This gear turns the hollow shaft of a model spacecraft's solar wing, slowly and either way, with 2 N m in normal use and 3 N m at most. It sits on a 17.01 mm journal against a 20 mm collar; the journal has a flat 7.8 mm from the axis, which starts 5 mm from the collar and runs on for 5 mm, and a sensor rotor 27 mm across, bonded to the shaft, begins where the flat ends. A bearing is pressed on beyond the rotor. The pinion that drives it is stainless, with 17 teeth of module 0.6, at 35.1 mm centres for a reduction of 100:17. The round housing is 64 mm inside, dry and at room temperature. Four gears a year are needed, each removable from its shaft.

Centres and ratio settle 100 teeth of module 0.6, so the tips are 61.2 mm across and clear the housing by 1.4 mm. At 3 N m the teeth carry 3 / 0.030 = 100 N. With a face 5 mm wide the root stress is about 100 / (5 × 0.6 × 0.44) = 76 MPa, which brass bears, and brass runs well against a stainless pinion with little grease.

The blank is turned with bore and hub in one set-up, so the teeth run true, and then hobbed. A 28 mm hub fills the other 5 mm up to the sensor. It leaves 5.5 mm of wall for an M3 set screw, which stands on the shaft's flat. The gear comes off past the sensor, so with the screw loosened the bearing must be drawn off first and then the rotor, which should be bonded with a retaining compound made for parts that are taken apart. The bore has 0.03 mm of play to slide on. Six 10 mm holes lighten the web.

One screw on a flat is the weak point at 3 N m, and should be tested.

The model, in CadQuery:

```python
"""Wing gear. z runs along the shaft toward the collar, which is at z = 84; the sensor's rotor begins at z = 74."""

import math
import cadquery as cq

MODULE = 0.6
WHEEL_TEETH = 100
BACKLASH = 0.04
OUTER_BEARING_BORE = 17
BEARING_FIT = 0.01  # k6: a bearing beyond the collar is pressed onto the same diameter
GEAR_HUB_Z = 74
GEAR_Z = 79
GEAR_END_Z = 84
GEAR_HUB_D = 28
RUN = 0.03


def polar(r, angle):
    return r * math.cos(math.radians(angle)), r * math.sin(math.radians(angle))


JOURNAL_D = OUTER_BEARING_BORE + BEARING_FIT


def gear_sketch(teeth):
    """Involute teeth of 20 degrees, the first on +x."""
    pitch, pressure = MODULE * teeth / 2, math.radians(20)
    base, tip, root = pitch * math.cos(pressure), pitch + MODULE, pitch - 1.25 * MODULE

    def flank(r, middle, side):
        roll = math.acos(base / max(r, base))
        return polar(r, middle + side * math.degrees((math.pi / 2 - BACKLASH / MODULE) / teeth + math.tan(pressure) - pressure - math.tan(roll) + roll))

    radii = (root, pitch, tip)
    points = [flank(r, 360 * k / teeth, side) for k in range(teeth) for side in (-1, 1) for r in radii[::-side]]
    return cq.Sketch().polygon([*points, points[0]])


GEAR_BORE_R = (JOURNAL_D + RUN) / 2

toothed_disc = (
    cq.Workplane("XY", origin=(0, 0, GEAR_Z))
    .placeSketch(gear_sketch(WHEEL_TEETH))
    .extrude(GEAR_END_Z - GEAR_Z)
)

wing_gear = (
    cq.Workplane("XY", origin=(0, 0, GEAR_HUB_Z))
    .circle(GEAR_HUB_D / 2)
    .extrude(GEAR_Z - GEAR_HUB_Z)
    .union(toothed_disc)
    .faces(">Z").workplane(origin=(0, 0, GEAR_END_Z))
    .hole(2 * GEAR_BORE_R)
    .faces("<Z or >Z").edges("%CIRCLE").chamfer(0.3)
    .faces(">Z").workplane(origin=(0, 0, GEAR_END_Z))
    .polarArray(21, 0, 360, 6)
    .hole(10)
)

# M3 through one side of the hub
set_screw = (
    cq.Workplane("XZ", origin=(0, 0, (GEAR_HUB_Z + GEAR_Z) / 2))
    .circle(3 / 2)
    .extrude(-GEAR_HUB_D)
)

result = wing_gear.cut(set_screw)
```
